This is the float of a radio-controlled rescue buoy, with a propeller drive in the tip of each of two legs. 500 a year.

Datum: x from the middle, y toward the deck, z ahead from the tail.
- Drives: axes at x = ±264, parallel to z. A 3 mm sealing flange, 141.4 across, lies on each leg's end at z = 228; opening 102, eight M5 on a 118 circle, the first at 22.5 degrees from x.
- Hatch: 264 x 194, corners R47, centred at z = 895. Its 3 mm flange lies at y = 86. Opening 224 x 154, R27; M4 at (±37, ±84), (±119, ±26) and (±109, ±74) from its centre.
- Lamps: two, 60 across, at (±213, 80, 738); cable hole 24, two M4 42 apart along z.
- A handhold on each side takes 400 N.
- Rigid foam fills the inside.
- Within 900 wide, 240 thick and z = 1,300; salt water, sun, knocks.

The hull has to be one closed skin with no seam to leak, in a shape far too large for an injection mould at 500 a year. I choose rotational moulding in HDPE, which is tough and doesn't mind salt water. Sun makes plain HDPE brittle, so the powder has to be a UV-stabilised grade. The foam backs the skin, so 3 mm is enough.

The legs are 154 mm across, which gives the 141.4 mm flanges a full seat. They merge into a bow 215 mm thick, where most of the buoyancy lies. The handles are moulded in, hollow and about 30 mm thick, with openings some 200 mm long. As a beam held at both ends, 400 N gives 400 x 200 / 8 / 1,565 = 6 MPa.

Hatch and lamps sit in recesses 1 mm larger all round than they are. Their walls slope by 20 degrees, so that the mould draws, and their corners are rounded by 6 mm, since powder melts unevenly into sharp ones. The openings and screw holes are cut afterwards.

CAD program (CadQuery, mm):

```python
"""Hull."""

import math
import cadquery as cq

LENGTH = 1150
THICK = 215
WALL, CORNER_LOSS = 3, 0.6  # a skin on foam; the melt gathers in tight corners, whose inner radius loses less than a wall
LEG_X, LEG_D, LEG_EDGE, BEND_Z, ARCH_Z = 264, 154, 6, 460, 692
BOW_TANGENTS, ARCH_TANGENTS = (445, 202), (160, 114)  # of each outline: along the leg, and across at the crown
BELLY_FULL, KEEL_FULL = (2.3, 2.1), 1  # fullness of the sections toward bow and arch: 2 is an ellipse
DECK_FULL = (3, 2.9)
HANDLE_T, HANDLE_EDGE, BLEND = 30, 12, 8
HANDLE_LINE = [(200, 974, 14), (280, 462, 14), (403.5, 658, 90), (387, 780, 500), (355, 907, 45)]  # x, z, corner radius
GRIP_LINE = [(262, 800, 14), (290, 694, 14), (341, 639, 14), (370, 682, 48), (349, 820, 28), (310, 845, 20)]
PLATE_Z = 225  # the legs' sealing faces
LAND_T = 3
LEG_Z, FACED_WALL = PLATE_Z + LAND_T, WALL + LAND_T
LEG_MOUTH, LEG_PCD = 102, 118
SEAT_R, SEAT_DRAFT = 6, 20  # recesses in the deck
HATCH_Z, SEAT_Y = 895, 89
MOUTH_L, MOUTH_W, MOUTH_R, LEDGE = 224, 154, 27, 20
SCREW_LAND = 7
LAMP_X, LAMP_Z, LAMP_Y, LAMP_D, LAMP_PITCH, LAMP_HOLE = 213, 738, 80, 60, 42, 24  # the hole passes the lamp's plug
CLEAR = {3: 3.4, 4: 4.5, 5: 5.5}
HATCH_L, HATCH_W, HATCH_R = MOUTH_L + 2 * LEDGE, MOUTH_W + 2 * LEDGE, MOUTH_R + LEDGE


def polar(r, angle):
    return r * math.cos(math.radians(angle)), r * math.sin(math.radians(angle))


def circle_of(d, count, start=0):
    return [polar(d / 2, start + 360 * k / count) for k in range(count)]


def corners_of(length, width, y0=0):
    return [(x * length / 2, y0 + y * width / 2) for x in (-1, 1) for y in (-1, 1)]


def deck_plane(x, y, z):
    """Looks out of the deck; its y runs astern."""
    return cq.Plane(origin=(x, y, z), xDir=(1, 0, 0), normal=(0, 1, 0))


def outline_of(corners):
    """A polygon of (x, y, corner radius)."""
    points = [cq.Vector(x, y, 0) for x, y, _ in corners]
    outline = cq.Face.makeFromWires(cq.Wire.makePolygon(points, close=True))
    for x, y, r in corners:
        corner = min(outline.Vertices(), key=lambda v: math.hypot(v.X - x, v.Y - y))
        outline = outline.fillet2D(r, [corner])
    return outline.outerWire()


LEG_SCREWS = circle_of(LEG_PCD, 8, 22.5)
LAMP_SCREWS = [(0, way * LAMP_PITCH / 2) for way in (-1, 1)]
HATCH_CORNER = polar(MOUTH_R + SCREW_LAND, 45)[0] - MOUTH_R
HATCH_SCREWS = corners_of(74, MOUTH_W + 2 * SCREW_LAND) + corners_of(MOUTH_L + 2 * SCREW_LAND, 52) + corners_of(MOUTH_L + 2 * HATCH_CORNER, MOUTH_W + 2 * HATCH_CORNER)


def hull_section(inner, outer, swell, keel, wall):
    """The section between a point of the arch and one of the bow; swell runs from 0 in the leg to 1 amidships."""
    middle, half = (inner + outer) / 2, (outer - inner) / 2
    high = cq.Vector(0, LEG_D / 2 + (THICK - LEG_D) / 2 * swell - wall, 0)
    deck, belly = [[2 + (n - 2) * swell for n in full] for full in (DECK_FULL, BELLY_FULL)]
    turns = [k * math.pi / 16 for k in range(9)]
    quarters = []
    for a, b, n in ((half, high, deck[0]), (high, -half, deck[1]), (-half, -high, belly[1]), (-high, half, belly[0] + keel)):
        points = [middle + (a * math.cos(t) + b * math.sin(t)) / (math.cos(t) ** n + math.sin(t) ** n) ** (1 / n) for t in turns]
        quarters.append(cq.Edge.makeSpline(points, tangents=[b, -a], parameters=turns, scale=False))
    return cq.Wire.assembleEdges(quarters)


def guide(leg_x, tangents, crown_z):
    points = [(leg_x, 0, BEND_Z), (leg_x, 0, BEND_Z + tangents[0]), (tangents[1], 0, crown_z), (0, 0, crown_z)]
    return cq.Edge.makeBezier([cq.Vector(*p) for p in points])


def float_body(wall=0):
    """The port half of the float, or of its room. The loft runs on past the middle, where the halves meet in the keel's crease."""
    arch, bow = guide(LEG_X - LEG_D / 2, ARCH_TANGENTS, ARCH_Z), guide(LEG_X + LEG_D / 2, BOW_TANGENTS, LENGTH)
    r, steps = LEG_D / 2 - wall, 16
    sections = [hull_section(cq.Vector(LEG_X - r, 0, z), cq.Vector(LEG_X + r, 0, z), 0, 0, wall) for z in (LEG_Z + wall, 270, 310, 350, 390, 425)]
    for k in range(steps + 4):
        t = 1 - abs(1 - k / steps)
        inner, outer = [line.positionAt(t) + line.tangentAt(t).cross(cq.Vector(0, way * wall, 0)) for line, way in ((arch, -1), (bow, 1))]
        if k > steps:
            inner, outer = cq.Vector(-inner.x, 0, inner.z), cq.Vector(-outer.x, 0, outer.z)
        sections.append(hull_section(inner, outer, math.sin(t * math.pi / 2) ** 2, KEEL_FULL * (k / steps) ** 8, wall))
    port = cq.Workplane("XY").box(2 * LENGTH, 2 * LENGTH, 2 * LENGTH, centered=(False, True, False))
    return (
        cq.Workplane(obj=cq.Solid.makeLoft(sections))
        .intersect(port)
        .faces("<Z")
        .edges()
        .fillet(LEG_EDGE - CORNER_LOSS * wall)
    )


def handle(wall):
    outline, grip = outline_of(HANDLE_LINE), outline_of(GRIP_LINE)
    if wall:
        outline, grip = outline.offset2D(-wall)[0], grip.offset2D(wall)[0]
    return (
        cq.Workplane("XZ", origin=(0, HANDLE_T / 2 - wall, 0))
        .placeSketch(cq.Sketch().face(outline).face(grip, mode="s"))
        .extrude(HANDLE_T - 2 * wall)
        .faces("|Y")
        .edges()
        .fillet(HANDLE_EDGE - wall)
    )


def recess(plane, length, width, radius, wall):
    """A flat seat sunk into the deck, 1 mm larger all round than what lies on it."""
    more = 1 + (SEAT_R + wall) * math.tan(math.radians(45 - SEAT_DRAFT / 2))
    height = 35

    def outline(grow):
        if length > 2 * radius:
            return cq.Sketch().rect(length + 2 * grow, width + 2 * grow).vertices().fillet(radius + grow)
        return cq.Sketch().circle(radius + grow)

    top = outline(more + height * math.tan(math.radians(SEAT_DRAFT)))
    return (
        cq.Workplane(plane)
        .workplane(offset=-wall)
        .placeSketch(outline(more), top.moved(cq.Location(cq.Vector(0, 0, height))))
        .loft()
        .faces("<Y")
        .edges()
        .fillet(SEAT_R + wall)
    )


def crossing(*bodies):
    """Picks the edges along which the surfaces of two bodies cross."""
    surfaces = [cq.Compound.makeCompound(body.faces().vals()) for body in bodies]

    def on_both(edge):
        middle = cq.Vertex.makeVertex(*edge.positionAt(0.5).toTuple())
        return all(middle.distance(surface) < 0.01 for surface in surfaces)

    return on_both


def hull_skin(wall=0):
    """The hull's outside, or with a wall its room."""
    body, loop = float_body(wall), handle(wall)
    skin = body.union(loop).edges().filter(crossing(body, loop)).fillet(BLEND + wall)
    lamp = recess(deck_plane(LAMP_X, LAMP_Y, LAMP_Z), LAMP_D, LAMP_D, LAMP_D / 2, wall)
    skin = skin.cut(lamp).edges().filter(crossing(skin, lamp)).fillet(SEAT_R - CORNER_LOSS * wall)
    skin = skin.mirror("YZ", union=True)
    hatch = recess(deck_plane(0, SEAT_Y - LAND_T, HATCH_Z), HATCH_L, HATCH_W, HATCH_R, wall)
    return skin.cut(hatch).edges().filter(crossing(skin, hatch)).fillet(SEAT_R - CORNER_LOSS * wall)


def openings(plane, sketch):
    """Cutters that reach through the wall from either side of a seat."""
    reach = FACED_WALL + 1
    return cq.Workplane(plane).workplane(offset=-reach).placeSketch(sketch).extrude(2 * reach)


HATCH_SEAT = deck_plane(0, SEAT_Y, HATCH_Z)
LAMP_SEATS = [deck_plane(side * LAMP_X, LAMP_Y, LAMP_Z) for side in (1, -1)]
LEG_ENDS = [cq.Plane(origin=(side * LEG_X, 0, PLATE_Z), xDir=(1, 0, 0), normal=(0, 0, -1)) for side in (1, -1)]

hatch_holes = (
    cq.Sketch()
    .rect(MOUTH_L, MOUTH_W)
    .vertices()
    .fillet(MOUTH_R)
    .reset()
    .push(HATCH_SCREWS)
    .circle(CLEAR[4] / 2)
    .reset()
)
lamp_holes = cq.Sketch().circle(LAMP_HOLE / 2).push(LAMP_SCREWS).circle(CLEAR[4] / 2).reset()
leg_holes = cq.Sketch().circle(LEG_MOUTH / 2).push(LEG_SCREWS).circle(CLEAR[5] / 2).reset()

hull = hull_skin().cut(hull_skin(WALL))
hull = hull.cut(openings(HATCH_SEAT, hatch_holes))
for seat in LAMP_SEATS:
    hull = hull.cut(openings(seat, lamp_holes))
for end in LEG_ENDS:
    hull = hull.cut(openings(end, leg_holes))

result = hull
```
